A clamp's M8 spindle can be shifted along its arm. This part sits under the arm, carries the spindle's threaded collar and is drawn up tight by a nut above. It must not turn when the user turns the nut.

- Arm: two 2.5 mm plates, 8.2 mm apart, 13.2 mm over both.
- Collar: 11.5 mm across, fixed beneath this part and in line with the spindle. It pushes up with as much as 3,560 N.
- Rivet heads near the arm's tip: 6.6 mm across, centred 7 mm above the underside, 0.6 mm proud of the sides. At full reach they are 8 mm ahead of the spindle's axis, and this part must pass them.
- Elbow: the arm's underside turns down at the rear. The spindle's axis must stop 13 mm ahead of that point, or the parts above the arm foul the opened handle.

Yearly need is 50,000. It works in oil, coolant mist and chips.

What's asked is a plate that slides, can't turn, and stops at the right place. I fold it from 1.5 mm sheet.

- Two lips rise beside the arm, 14.4 mm apart, so there is 0.6 mm of play each side. They are 18 mm long and keep the saddle in line while the nut is turned.
- The lips are 2.3 mm high. The rivet heads start 3.7 mm up, so the lips pass 1.4 mm below them.
- A flat tongue reaches 13 mm behind the spindle's axis and meets the elbow there. It is 11 mm wide, so it catches both arm plates.
- The 8.4 mm hole clears the M8 thread, which runs in the collar.

Thin sheet is enough, because the collar reaches 1.65 mm under each arm plate. The load is squeezed through the saddle more than it bends it.

DC01 folds to a tight inside radius of 0.75 mm and welds well to the collar. It comes off a progressive die, and is nickel plated after welding.

The model, in CadQuery:

```python
"""Lower saddle."""

import cadquery as cq

SADDLE_T, SADDLE_L, SADDLE_HALF, SADDLE_R, SADDLE_LIP = 1.5, 18, 7.2, 0.75, 2.3
SADDLE_HOLE = 8.4
TONGUE_L, TONGUE_W = 4, 11  # meets the arm's elbow before the upper saddle comes into the open handle's way


def make_upper_saddle():
    """z = 0 bears on the arm, and the lips rise beside it."""
    inner, outer = SADDLE_HALF, SADDLE_HALF + SADDLE_T
    channel = (
        cq.Workplane("XY")
        .box(SADDLE_L, 2 * inner, SADDLE_LIP, centered=(True, True, False))
        .edges("|X").edges("<Z")
        .fillet(SADDLE_R)
    )
    return (
        cq.Workplane("XY", origin=(0, 0, -SADDLE_T))
        .box(SADDLE_L, 2 * outer, SADDLE_T + SADDLE_LIP, centered=(True, True, False))
        .edges("|X").edges("<Z")
        .fillet(SADDLE_R + SADDLE_T)
        .cut(channel)
        .faces("<Z").workplane(origin=(0, 0, 0))
        .hole(SADDLE_HOLE)
    )


tongue = (
    cq.Workplane("XY", origin=(SADDLE_L / 2, 0, -SADDLE_T))
    .box(TONGUE_L, TONGUE_W, SADDLE_T, centered=(False, True, False))
)

result = make_upper_saddle().union(tongue)
```
